- Job: guide a drone's slide-in battery onto its socket, hold that socket, and keep wiring above off the pack.
- Datum: bottom centre of the pack's nose, y toward the tail. The pack is 90 wide, 204 long and 72 high, weighs 2.6 kg and may swell.
- Socket: body 36 x 18 mm, centred 39 up, with ears whose screws are at x = ±27. It must float 1.5 mm, on pairs of 9 mm rubber bushes made for a 4 mm panel. The ears end 1 mm ahead of the pack's nose.
- Floor bosses with M3 threads: x = ±42, y = -19, tops 1 up.
- Deck above: underside 84 up, with M3 clearance holes at x = ±12, y = 18 and 166.
- The body's own guide begins at y = 196.
- Two foam pads, 24 x 14 x 3 mm, press down on the pack with 50 N each when squeezed to 2 mm.
- A hard push home must not tip the dock or load the socket.
- Yearly need: 100.

A bulkhead and a long roof in one piece do all three jobs. Printing in PA12 forms the hollow, ribs and bosses together without a tool.

The bulkhead is 4 mm thick, as the bushes ask, and its socket opening is 39 x 21 mm: 1.5 mm of float all round. Two ribs stop the pack's nose 7 mm from the bulkhead, so a hard push lands on them and not on the socket.

To keep that push from tipping it, the dock is held at both ends of its height: two gusseted feet on the floor bosses, and four roof bosses under the deck.

The roof is 1.5 mm thick with sides turned down 8 mm. Between the pads it leaves 2 mm over the pack for swelling, and 1.5 mm on each side. The pads sit at y = 18 and 166, between the roof's screws, so their 50 N goes straight into the deck. A ramped rim round each pad meets the pack after 0.4 mm in a knock.

CAD program (OpenSCAD, mm):

```openscad
/* Battery dock. The bulkhead that carries the battery's socket, and the bay's roof, which guides the pack and keeps the leads off it.
It stands on the floor's bosses and is screwed to the deck above, so that plugging in cannot tip it.
The bottom centre of the pack's nose, the brief's datum, lies at (0, -92, -101) here; y runs toward the tail and z up */

$fn = 96;
eps = 0.01;

CLEAR = 3.4;    // ISO 273 clearance hole, M3
CLAMP_H = 30;
WALL = 2;
TAIL_Y = 112;
FLOOR_Z = -108;
INSERT_D = 4;
INSERT_L = 5;
PLATE_T = 2;
BELLY_T = 5;
BELLY_TOP = FLOOR_Z + WALL + BELLY_T;
PLATE_Z = CLAMP_H / 2;
BATTERY = [90, 204, 72];    // 6S 30 Ah pack
BATTERY_PLAY = 1.5;         // for the pack's tolerance and swelling
BATTERY_HEADROOM = 2;
BAY_PAD = [24, 14, 3];      // the foam that holds the pack, and the hard rim round it
GUIDE_PLAY = 0.4;
GUIDE_RIM = 2;
GUIDE_RAMP = 6;
MOUTH_L = 8;
DOCK_Y = TAIL_Y - BATTERY[1];
DOCK_T = 4;
DOCK_SCREWS = [[42, -111], [-42, -111]];
ROOF_T = 1.5;
RAIL_H = 8;
ROOF_Y = 74;
ROOF_SCREWS = [for (sx = [1, -1], sy = [1, -1]) [sx * 12, sy * ROOF_Y]];
SOCKET = [36, 18];
SOCKET_Z = -62;
SOCKET_EAR = 27;
SOCKET_EAR_T = 5;
SOCKET_Y = DOCK_Y - 1 - SOCKET_EAR_T;
FLOAT = 1.5;
FLOAT_D = 9;
FLOAT_LIP = 1;
BULKHEAD_Y = SOCKET_Y - FLOAT_LIP;

BAY_X = BATTERY[0] / 2 + BATTERY_PLAY;
INSIDE_Z = FLOOR_Z + WALL;
BAY_TOP = BELLY_TOP + BATTERY[2] + BATTERY_HEADROOM;
PAD_GAP = BATTERY_HEADROOM;
GUIDE_L = BAY_PAD[0] + 2 * (GUIDE_RIM + GUIDE_RAMP);
GUIDE_W = BAY_PAD[1] + 2 * GUIDE_RIM;
DOCK_FOOT_Z = FLOOR_Z + WALL + INSERT_L + 1;

x = BAY_X + WALL;
front = BULKHEAD_Y - DOCK_T;
mouth = DOCK_Y + 10;
top = BAY_TOP + ROOF_T;
boss_top = -PLATE_Z - PLATE_T;


// A box between pairs of coordinates, low then high.
module block(x, y, z) {
    translate([x[0], y[0], z[0]])
        cube([x[1] - x[0], y[1] - y[0], z[1] - z[0]]);
}

// A ramped rim round a pad. In a knock the pack meets it after 0.4, well inside the 1.5 that its socket floats
module pad_guide() {
    tip = GUIDE_L / 2 - GUIDE_RAMP;
    difference() {
        rotate([90, 0, 0])
            linear_extrude(GUIDE_W, center = true)
                polygon([
                    [-GUIDE_L / 2, -0.5], [GUIDE_L / 2, -0.5], [GUIDE_L / 2, 0],
                    [tip, PAD_GAP - GUIDE_PLAY], [-tip, PAD_GAP - GUIDE_PLAY], [-GUIDE_L / 2, 0]
                ]);
        translate([0, 0, PAD_GAP / 2])
            cube([BAY_PAD[0] + 0.6, BAY_PAD[1] + 0.6, PAD_GAP + 2], center = true);
    }
}

// A foot with a gusset on each side, in front of the bulkhead.
module foot(fx, fy) {
    block([fx - 6.5, fx + 6.5], [fy - 5, front + eps], [DOCK_FOOT_Z, DOCK_FOOT_Z + 3]);
    for (gx = [fx - 6.5, fx + 4.5])
        translate([gx, 0, 0])
            rotate([90, 0, 90])
                linear_extrude(2)
                    polygon([
                        [fy - 5, DOCK_FOOT_Z], [front + eps, DOCK_FOOT_Z],
                        [front + eps, DOCK_FOOT_Z + 25], [front, DOCK_FOOT_Z + 25],
                        [fy - 5, DOCK_FOOT_Z + 3]
                    ]);
}

module shell() {
    difference() {
        union() {
            block([-x, x], [front, mouth], [INSIDE_Z + 2, top]);
            block([-x, x], [mouth - eps, TAIL_Y - MOUTH_L - 0.5], [BAY_TOP - RAIL_H, top]);
        }
        block([-BAY_X, BAY_X], [BULKHEAD_Y, TAIL_Y], [BELLY_TOP, BAY_TOP]);
    }
}

difference() {
    union() {
        shell();
        for (s = [1, -1])
            translate([0, s * ROOF_Y, BAY_TOP])
                rotate([180, 0, 90])
                    pad_guide();
        // Two ribs stop the pack
        for (z = [SOCKET_Z + 13, SOCKET_Z - 15])
            block([-BAY_X - eps, BAY_X + eps], [BULKHEAD_Y - eps, DOCK_Y], [z, z + 2]);
        for (p = DOCK_SCREWS)
            foot(p[0], p[1]);
        for (p = ROOF_SCREWS)
            translate([p[0], p[1], top - eps])
                cylinder(d = 9, h = boss_top - top + eps);
    }

    for (p = DOCK_SCREWS)
        translate([p[0], p[1], DOCK_FOOT_Z - eps])
            cylinder(d = CLEAR, h = 3 + 2 * eps);
    for (p = ROOF_SCREWS)
        translate([p[0], p[1], boss_top - INSERT_L - 1.5])
            cylinder(d = INSERT_D, h = INSERT_L + 1.5 + eps);

    // Room for the battery socket's body and its ears to float
    translate([0, (front + BULKHEAD_Y) / 2, SOCKET_Z])
        cube([SOCKET[0] + 2 * FLOAT, DOCK_T + 2 * eps, SOCKET[1] + 2 * FLOAT], center = true);
    for (s = [1, -1])
        translate([s * SOCKET_EAR, front - eps, SOCKET_Z])
            rotate([-90, 0, 0])
                cylinder(d = FLOAT_D, h = DOCK_T + 2 * eps);
    for (z = [SOCKET_Z + 24, SOCKET_Z - 26])
        block([-28, 28], [front - eps, BULKHEAD_Y + eps], [z - 6, z + 6]);
}
```
